Two gripping fingers on the saw's right jaw lie parallel, one above the blade and one below, with 60 mm between their inner faces. I need the piece that ties them together about halfway along.

Each finger is 15 mm thick and has a 17.5 mm hole there, on a common axis. An M16 x 40 bolt comes in from each outer side. The pair grips with 25 kN. If a crooked pile touches only one finger, half of that has to cross to the other through your piece. There is room for 40 mm across. It works in seawater and grit, and we build four a year.

In the worst case 12.5 kN crosses a 60 mm gap between two fingers that stay parallel. The piece bends at its ends with 12.5 kN x 30 mm = 375 N m. A 30 mm bar with an M16 thread through it sees about 155 MPa, well inside S355.

It is bright bar, cut to 60 mm and faced on the lathe at both ends, because its length sets the fingers' distance. The ends have 1 mm chamfers.

Each bolt loses 15 mm in the finger and reaches 25 mm into the spacer, so their tips stay 10 mm apart. With so little left between them, one thread right through is simpler than two blind ones. The shoulder round each 17.5 mm hole is 5 mm wide.

The model, in OpenSCAD:

```openscad
// Narrow spacer.

$fn = 96;

FINGER_IN_RIGHT = 30;
FINGER_SPACER_D = 30;

d = FINGER_SPACER_D;
length = 2 * FINGER_IN_RIGHT;
chamfer = 1;
tap_d = 16;
eps = 0.01;

// Revolves the outline of a rod, chamfered at both ends, about the z axis.
module turned(d, length, chamfer) {
    rotate_extrude()
        polygon([
            [0, 0],
            [d / 2 - chamfer, 0],
            [d / 2, chamfer],
            [d / 2, length - chamfer],
            [d / 2 - chamfer, length],
            [0, length]
        ]);
}

difference() {
    turned(d, length, chamfer);

    // Threads stand at their major diameter.
    translate([0, 0, -eps])
        cylinder(d = tap_d, h = length + 2 * eps);
}
```
